Two of these, face to face, bridge a pair of fixed copper blades and carry 630 A between them. A switch holds sixteen, so we need 48,000 a year.

The blades are 8 mm thick and lie in one plane, tip to tip, 21 mm apart. The pair arrives sideways, across the gap, with a 26 mm stroke. Open, the two contact faces rest 7 mm apart, so they have to climb onto the blades; the blades' edges are already ground back 1 mm on each face.

A spring presses each piece with about 62 N through an iron yoke on its back. The yoke is 18 mm long, has a channel 19.2 mm wide, and has a blind hole 4.92 mm in diameter and 2.7 mm deep in the middle. The two must stay together as one unit. Contact resistance must stay low for years, in grease.

Each piece carries half the current, 315 A. A section of 19 × 5 mm fills the yoke's channel and gives 315 / 95 = 3.3 A/mm², rising to about 4 over a short dent in the middle, so pure copper will do. At 42 mm long it bridges the 21 mm gap and lies 10.5 mm on each blade.

The faces rest 7 mm apart and the blades are 8 mm thick, so each finger must rise 0.5 mm. The leading long edge is ground back 1.5 mm at 20 degrees, which opens the pair's mouth to 10 mm.

With 48,000 a year a blanking tool pays. The same tool half-shears a 5 mm peg, 2.5 mm high, out of the back. It presses into the yoke's 4.92 mm hole, so no separate fastener is needed. Corners are rounded to 2.5 mm.

Silver plating after grinding keeps the contact resistance low.

The part in OpenSCAD (millimetres):

```openscad
// Finger.

$fn = 96;

FINGER_W = 19;
FINGER_L = 42;
FINGER_T = 5;
FINGER_BEVEL = [1.5, 20];  // height and angle
FINGER_PEG = [5, 2.5];  // the peg's diameter and height
CORNER_R = 2.5;
eps = 0.01;

module outline() {
    offset(r = CORNER_R)
        square([FINGER_W - 2 * CORNER_R, FINGER_L - 2 * CORNER_R], center = true);
}

module lead_in() {
    height = FINGER_BEVEL[0];
    angle = FINGER_BEVEL[1];
    rotate([90, 0, 0])
        linear_extrude(FINGER_L + 2, center = true)
            polygon([
                [-FINGER_W / 2 - eps, -eps],
                [(height + eps) / tan(angle) - FINGER_W / 2, -eps],
                [-FINGER_W / 2 - eps, height + eps * tan(angle)]
            ]);
}

difference() {
    union() {
        linear_extrude(FINGER_T) outline();
        // a half-sheared peg is pressed into the yoke
        translate([0, 0, FINGER_T - eps])
            cylinder(d = FINGER_PEG[0], h = FINGER_PEG[1] + eps);
    }
    lead_in();
    translate([0, 0, -eps])
        cylinder(d = FINGER_PEG[0], h = FINGER_PEG[1] + eps);
}
```
